- Presses on a wheel's rubber band to park a carriage. The screw that drives it turns; the pad should not.
- Datum: the screw's tip, z = 0, with z up the screw.
- Screw: stub Ø4, its tip chamfered 0.45, with a groove Ø2.8 and 1.6 wide centred at z 3. A stop collar begins at z 5.8.
- Guide bore around the pad: Ø9.2.
- Band: Ø32 and 8.1 mm wide, between steel discs that the pad must not touch. The screw's axis is 0.25 mm off the band's middle. Before braking, the screw's tip stands 3.5 mm above the band's top; braking lowers it by up to 1.8 mm.
- A 1.5 x 6 mm spring pin is available to keep the pad on the stub.
- Load: about 150 N, up to 0.8 mm into the rubber.
- Wet and gritty; needed: 200 a year.

If the pad turned with the screw it would scrub the rubber, so it swivels on the stub. Brass runs on stainless steel without seizing, doesn't rust, and turns fast.

The stub's end bears on the floor of a 4.1 mm socket, 5.5 mm deep. On the chamfered tip's 7.5 mm², 150 N makes 20 MPa. The bearing circle is small beside the foot, so the rubber holds the pad still.

The foot is 6.8 mm across. With the 0.25 mm offset its edge reaches 3.65 mm from the band's middle, inside the 4.05 mm half-width. A 1 mm radius keeps it from cutting the rubber.

The body is 9 mm across, guided by the bore. A cross hole 2.2 mm off the axis puts the pin in the groove, with 0.05 mm of room, so the pin carries only the pad's weight.

CAD program (CadQuery, mm):

```python
"""Brake pad. It swivels on the screw's tip, so that it stands still on the band.

Z points up the screw from the pad's top, which lies 5.5 above the screw's tip; only PAD_PIN_Z is measured from the tip.
"""

import cadquery as cq

LEAD_IN = 0.3  # chamfer on the body's edges and the socket's mouth
PAD_D, PAD_L, PAD_SOCKET_D, PAD_SOCKET_L, PAD_FOOT_D, PAD_FOOT_L, PAD_EDGE_R = 9, 8, 4.1, 5.5, 6.8, 2, 1
PAD_PIN_D = 1.5
PAD_PIN_X = 2.2
PAD_PIN_Z = 3

pad = (
    cq.Workplane("XY")
    .circle(PAD_D / 2)
    .extrude(-(PAD_L - PAD_FOOT_L))
    .edges("%CIRCLE")
    .chamfer(LEAD_IN)
    .faces("<Z")
    .workplane()
    .circle(PAD_FOOT_D / 2)
    .extrude(PAD_FOOT_L)
    .faces("<Z")
    .edges()
    .fillet(PAD_EDGE_R)
    .faces(">Z")
    .workplane()
    .hole(PAD_SOCKET_D, PAD_SOCKET_L)
    .faces(">Z")
    .edges(cq.selectors.RadiusNthSelector(0))
    .chamfer(LEAD_IN)
)

pin = (
    cq.Workplane("XZ")
    .center(PAD_PIN_X, PAD_PIN_Z - PAD_SOCKET_L)
    .circle(PAD_PIN_D / 2)
    .extrude(PAD_D, both=True)
)

result = pad.cut(pin)
```
